The same gearbox drives tracks, waist and arms of a toy robot, and this gear is its way out. Its housing is 26.4 mm high overall, with a plain 6.8 mm bore, 2.2 mm long, in each outer wall, which a 0.4 mm lead-in opens to 7.6 mm at its inner end; the gear has to run in those two. Inside, a 10-tooth pinion (module 0.6, 20°, shift +0.4) drives it from 14.64 mm away, at heights 15.8 to 23.2 from the lower outer face. The reduction is 3.8:1. The wheel of that pinion's gear, 18.5 mm across, ends at height 15.8. Below it, on the same axis, turns a 20.5 mm wheel, at heights 5.1 to 7.35.

A steel shaft, 4 mm across flats, is pushed in from either side, 18 mm deep or right through, and must hold without play. Torque reaches 0.42 N·m with the motor stalled; normal speed is 56 rpm. Yearly need: 400,000.

Because the shaft may come from either side, the gear is a tube through the whole housing with its own journals at both ends. They are 6.6 mm across in the 6.8 mm bores, so no separate bearings are needed. Acetal runs well in moulded bores.

The ratio gives 38 teeth of module 0.6. They are unshifted and keep their full roots. At stall they carry 0.42 / 0.0114 = 37 N; on a 7 mm face, with a form factor of about 0.35, that is 25 MPa.

Solid, a 7 mm wheel would sink and warp as it cools. Recesses from both sides leave a 2 mm web between rim and hub.

The hexagon hole is 3.92 mm across flats over the middle 7 mm, which grips the shaft. Toward both ends it opens to 4.32 mm, so the shaft finds its way in and the thin journals aren't stretched. The 8 mm hub also forms the shoulders that keep the gear between the walls. Each has a ring 0.2 mm wide to run on, outside the bore's 7.6 mm mouth. From the shoulders the hub grows to 8.4 mm at the web, which gives it draft both ways. With only 8 mm at the web, the same taper would leave the lower shoulder 7.6 mm across, no wider than the bore's mouth, and it would rub with its edge in the lead-in. The hub clears the 20.5 mm wheel by 0.3 mm.

CAD program (CadQuery, mm):

```python
"""Output gear. Its teeth bear 25 MPa with the motor stalled."""

from math import acos, cos, degrees, pi, radians, sin, sqrt, tan
import cadquery as cq

PRESS = 0.08
HEX = 4
PRESSURE_ANGLE = 20
BACKLASH = 0.06  # off each tooth at module 0.5; it grows with the module's square root, to 0.066 here
OUT_MODULE = 0.6
OUT_TEETH = 38
BOX_H = 26.4
BOX_SPLIT = BOX_H / 2
OUT_LEVELS, OUT_WEB = (16.2, 23.2), 2
JOURNAL_D, OUT_HUB_D = 6.6, 8  # the hub's at its shoulders, which must be wider than the bores' 7.6 mouths


def polar(radius, angle):
    return radius * cos(radians(angle)), radius * sin(radians(angle))


def involute(angle):
    return tan(angle) - angle


def half_tooth(module, count, radius):
    """Half the angle of a tooth at that radius, in degrees."""
    alpha = radians(PRESSURE_ANGLE)
    base = module * count / 2 * cos(alpha)
    thickness = module * pi / 2 - BACKLASH * sqrt(2 * module)
    return degrees(thickness / (module * count) + involute(alpha) - involute(acos(base / radius)))


def teeth(module, count, start, end, addendum=0.9):
    """Involute teeth with round roots, along z, with one tooth on +x."""
    pitch, step = module * count / 2, 360 / count
    root, form, tip = (pitch + module * height for height in (-1.25, -0.9, addendum))
    middle = (2 * form + tip) / 3

    def at(k, side, radius):
        return polar(radius, step * k + side * half_tooth(module, count, radius))

    profile = cq.Workplane("XY", origin=(0, 0, start)).moveTo(*at(0, -1, form))
    for k in range(count):
        profile = (
            profile.threePointArc(at(k, -1, middle), at(k, -1, tip))
            .lineTo(*at(k, 1, tip))
            .threePointArc(at(k, 1, middle), at(k, 1, form))
            .threePointArc(polar(root, step * (k + 0.5)), at(k + 1, -1, form))
        )
    return profile.close().extrude(end - start)


def hexagon(across):
    """The diameter over the corners."""
    return across / cos(radians(30))


under, face = OUT_LEVELS
recess, shoulder = (face - under - OUT_WEB) / 2, 2.4

gear = teeth(OUT_MODULE, OUT_TEETH, under, face)
for level in (under, face - recess):
    gear = gear.cut(cq.Workplane("XY", origin=(0, 0, level)).circle(17.6 / 2).extrude(recess))

hub = (
    cq.Workplane("XZ")
    .polyline([
        (0, 0),
        (JOURNAL_D / 2 - 0.3, 0),
        (JOURNAL_D / 2, 0.3),
        (JOURNAL_D / 2, shoulder),
        (OUT_HUB_D / 2, shoulder),
        (OUT_HUB_D / 2 + 0.2, under + recess),
        (OUT_HUB_D / 2, BOX_H - shoulder),
        (JOURNAL_D / 2, BOX_H - shoulder),
        (JOURNAL_D / 2, BOX_H - 0.3),
        (JOURNAL_D / 2 - 0.3, BOX_H),
        (0, BOX_H),
    ])
    .close()
    .revolve(360, (0, 0, 0), (0, 1, 0))
)

narrow, wide = hexagon(HEX - PRESS), hexagon(HEX - PRESS + 0.4)
bore = (
    cq.Workplane("XY")
    .polygon(6, wide)
    .workplane(offset=BOX_SPLIT - 3.5)
    .polygon(6, narrow)
    .workplane(offset=7)
    .polygon(6, narrow)
    .workplane(offset=BOX_SPLIT - 3.5)
    .polygon(6, wide)
    .loft(ruled=True)
)

result = gear.union(hub).cut(bore)
```
